A camera mast stands on a hollow rectangular foot on a robot's deck. This part is the foot's front wall; a second one closes the back.

- Foot outside: 286 mm wide, 216 mm deep. The wall spans the 286 mm.
- Height between deck and the mast's base plate: 178 mm.
- It meets a side wall at each corner and is welded there. Outline and thickness must run on round the corner.
- The side walls need room for M6 cap screws 26 mm in from their outer face at the bottom, and for M5 threads 15 mm in at the top.
- A Ø110 motor housing comes within 35 mm of the front wall's outer face.
- Loads: a quarter of the mast's 350 N, and someone leaning on the middle of the wall.
- Painted, outdoors. 120 a year.

All four walls must match at the corners, so they share one section, and extrusion gives it in one step. The die serves front, back and sides. Aluminium 6063 extrudes thin folds cleanly and welds.

The section is 178 mm high with eight horizontal folds, 8 mm deep. A person leaning on the wall bends it between its corners, 286 mm apart, and folds along that span make it much stiffer than a flat sheet. The wall is 4 mm measured level, about 3.2 mm square to its slopes.

The foot flange is 6 mm thick and reaches 33 mm in. That holds the side walls' M6 heads, which end at 31 mm, and clears the motor housing by 2 mm. The top flange reaches 20 mm for the M5 threads. This wall has the same flanges but no holes.

Both ends are sawn at 45°, so folds and flanges meet line to line for the weld.

The model, in CadQuery:

```python
"""Plinth front."""

import cadquery as cq

DECK_Z = 668
PLINTH = (286, 216)
PLINTH_TOP = 854
PLINTH_LID_T = 8
FOLDS = 8
FOLD_DEPTH = 8
PLINTH_H = PLINTH_TOP - PLINTH_LID_T - DECK_Z
PLINTH_FLANGE_T = 6
PLINTH_FLANGES = (33, 20)


def plinth_profile():
    """Corners of the ribbed extrusion: how far in from the crests, and how high."""
    pitch, t, (foot, top) = PLINTH_H / FOLDS, PLINTH_FLANGE_T, PLINTH_FLANGES
    ribs = [(FOLD_DEPTH * (k % 2), k * pitch / 2) for k in range(2 * FOLDS + 1)]
    return ribs + [(top, PLINTH_H), (top, PLINTH_H - t), *[(x + 4, z) for x, z in [(FOLD_DEPTH, PLINTH_H - t), *ribs[-2:0:-1], (FOLD_DEPTH, t)]], (foot, t), (foot, 0)]


length = PLINTH[0]

mitres = (
    cq.Workplane("XY")
    .polyline([(-length / 2, 0), (length / 2, 0), (length / 2 - 50, 50), (50 - length / 2, 50)])
    .close()
    .extrude(PLINTH_H)
)

wall = (
    cq.Workplane("YZ")
    .polyline(plinth_profile())
    .close()
    .extrude(length / 2, both=True)
    .intersect(mitres)
)

result = wall
```
